In a model sailboat the battery (52 × 25 × 23 mm) and the receiver (35 × 22 × 13 mm) sit ahead of the hatch, out of reach, and this piece brings them out by hand on their leads. It runs in a sleeve 47.6 mm wide, 30.6 high and 61.8 deep, open aft. Measured from the sleeve's mouth and floor, each side has a 5.2 mm hole 35 mm in and 25.5 up. The hatch's edge is about 20 mm aft of the mouth. The piece is drawn 89 mm aft and then lifted through a 110 mm bore. There a servo stands 3 mm behind its starboard aft corner, and the leads need 11 mm to turn down. The load of about 70 g, packed in foam, must stay put under 2 g. An aerial lead of 1.1 mm must not be tugged. Sixty a year; damp air.

I make it an open tray, 61.5 × 47 × 30 mm with 1.2 mm walls, so there is 0.3 mm of play in the sleeve. PLA, printed on its floor with the open side up, needs no support.

A pull reaches 28 mm aft and ends in a 7 mm bead, which brings it under the hatch where fingers can pinch it. Two studs, 0.8 mm proud and sloped both ways, click into the sleeve's holes. With the tray's own 15 g, the load at 2 g is only about 1.7 N. I expect the studs to let go at about 5 N, which is to be tested.

The servo leaves 3 mm behind the corner, so the corner is set back 8 mm as a bay, open below, and the leads have their 11 mm. Round-bottomed notches, 7 and 4 mm wide, let them out. Square rims would chafe the leads, so the rims are rounded by 0.5 mm on both faces of the wall. A slit takes the aerial's lead. At 1.1 mm, as wide as the lead, it wouldn't grip, and a tug would pass through, so it is 0.9 mm wide and squeezes the lead by 0.2 mm. Two 14 mm holes in the floor let a finger push battery or receiver up out of the foam.

The model, in OpenSCAD:

```openscad
// Battery drawer. Carries battery and receiver out through the hatch on their leads; its aft wall closes the box.

$fn = 96;
eps = 0.01;

WALL = 1.2;
PLAY = 0.3;
BOX_L = 66;
BOX_W = 50;
BOX_H = 33;
LID_RIM = 3;
DRAWER = [BOX_L - WALL - LID_RIM - PLAY, BOX_W - 2 * (WALL + PLAY), BOX_H - 2 * (WALL + PLAY)];  // without its foam it also takes a square pack of four AA cells
PULL_L = 28;
PULL_Y = 13;
PULL_H = 22;
PULL_D = 7;
// a stud in each side, 0.5 deep in the box's wall; about 5 N pull them out
CLICK_X = 35;
CLICK_Z = 25.5;
CLICK_D = 6;
CLICK_H = 0.8;
// way of the leads and radius of its rims; finger holes in the floor
NOTCH_W = 7;
NOTCH_Z = 7;
NOTCH_RIM = 0.5;
PUSH_X = 43;
PUSH_D = 14;
// the corner is set back, so that the leads have 11 to turn down in ahead of the rudder servo
BAY_L = 8;
BAY_W = 15;
BAY_WALL = 2.4;
// way of the battery's pair, and the slit that squeezes the aerial's lead
SIDE_NOTCH = [4, 6];
COAX_D = 1.1;
COAX_GRIP = 0.2;
COAX_Y = -19.5;
COAX_Z = 23;
HOLDER_Y = 7.6;
RECEIVER_Y = -13.6;

length = DRAWER[0];
width = DRAWER[1];
high = DRAWER[2];
corner = 3;
bevel = 0.8;

module rounded(size, r) {
    offset(r = r) square([size[0] - 2 * r, size[1] - 2 * r], center = true);
}

// square aft corners, round front ones
module outline(inset = 0) {
    hull() {
        translate([0, inset - width / 2]) square([1, width - 2 * inset]);
        for (side = [-1, 1])
            translate([length - corner, side * (width / 2 - corner)]) circle(corner - inset);
    }
}

module body() {
    hull() {
        linear_extrude(eps) outline(bevel);
        translate([0, 0, bevel]) linear_extrude(high - bevel) outline();
    }
}

// section of a notch through a wall along x, flared at both faces
module notch_section(w, wall) {
    difference() {
        square([w + 2 * NOTCH_RIM, wall + 2 * eps], center = true);
        for (side = [-1, 1])
            hull()
                for (face = [-1, 1])
                    translate([side * (w / 2 + NOTCH_RIM), face * (wall / 2 - NOTCH_RIM)])
                        circle(NOTCH_RIM);
    }
}

// round-bottomed notch, open at the top; origin in mid-wall at the centre of the round
module notch(w, wall, h) {
    rotate([90, 0, 0])
        rotate_extrude()
            intersection() {
                notch_section(w, wall);
                translate([0, -wall]) square([w, 2 * wall]);
            }
    linear_extrude(h + eps) notch_section(w, wall);
}

module tray() {
    difference() {
        body();
        // the inside leaves the walls of the bay standing
        translate([0, 0, WALL])
            linear_extrude(high)
                difference() {
                    translate([length / 2, 0])
                        rounded([length - 2 * WALL, width - 2 * WALL], corner - WALL);
                    translate([0, -width / 2]) square([BAY_L + BAY_WALL, WALL + BAY_W]);
                }
        // bay for the leads, open below; its tight corner leaves room for the notch's rim
        translate([0, -width / 2, -eps])
            linear_extrude(high + 2 * eps)
                rounded([2 * BAY_L, 2 * BAY_W], WALL / 2);
        // round-bottomed notches for the leads, and the slit for the aerial's;
        // the notches' rims are rounded to spare the leads
        translate([BAY_L + BAY_WALL / 2, RECEIVER_Y, NOTCH_Z + NOTCH_W / 2])
            rotate([0, 0, 90])
                notch(NOTCH_W, BAY_WALL, high - NOTCH_Z - NOTCH_W / 2);
        translate([BAY_L - WALL, COAX_Y, COAX_Z])
            rotate([90, 0, 90])
                linear_extrude(BAY_WALL + WALL + eps)
                    hull()
                        for (z = [0, high - COAX_Z + 1])
                            translate([0, z]) circle(d = COAX_D - COAX_GRIP);
        translate([BAY_L / 2, BAY_W - width / 2 + WALL / 2, high - SIDE_NOTCH[1] + SIDE_NOTCH[0] / 2])
            notch(SIDE_NOTCH[0], WALL, SIDE_NOTCH[1] - SIDE_NOTCH[0] / 2);
    }
}

// the pull ends in a bead, which stands under the hatch
module pull() {
    linear_extrude(PULL_H) {
        translate([PULL_D / 2 - PULL_L, PULL_Y - WALL])
            square([PULL_L - PULL_D / 2 + eps, 2 * WALL]);
        translate([PULL_D / 2 - PULL_L, PULL_Y]) circle(d = PULL_D);
    }
}

// sloped both ways, rooted in the wall
module stud() {
    rotate_extrude()
        polygon([
            [0, -WALL / 2],
            [CLICK_D / 2, -WALL / 2],
            [CLICK_D / 2, 0],
            [CLICK_D / 4, CLICK_H],
            [0, CLICK_H]
        ]);
}

difference() {
    union() {
        tray();
        pull();
        // studs, sloped both ways; the open sides give as they pass
        for (side = [-1, 1])
            translate([CLICK_X, side * width / 2, CLICK_Z])
                rotate([-90 * side, 0, 0])
                    stud();
    }
    // a finger pushes battery or receiver up out of the foam
    for (y = [HOLDER_Y, RECEIVER_Y + 2])
        translate([PUSH_X, y, -1]) cylinder(d = PUSH_D, h = WALL + 2);
}
```
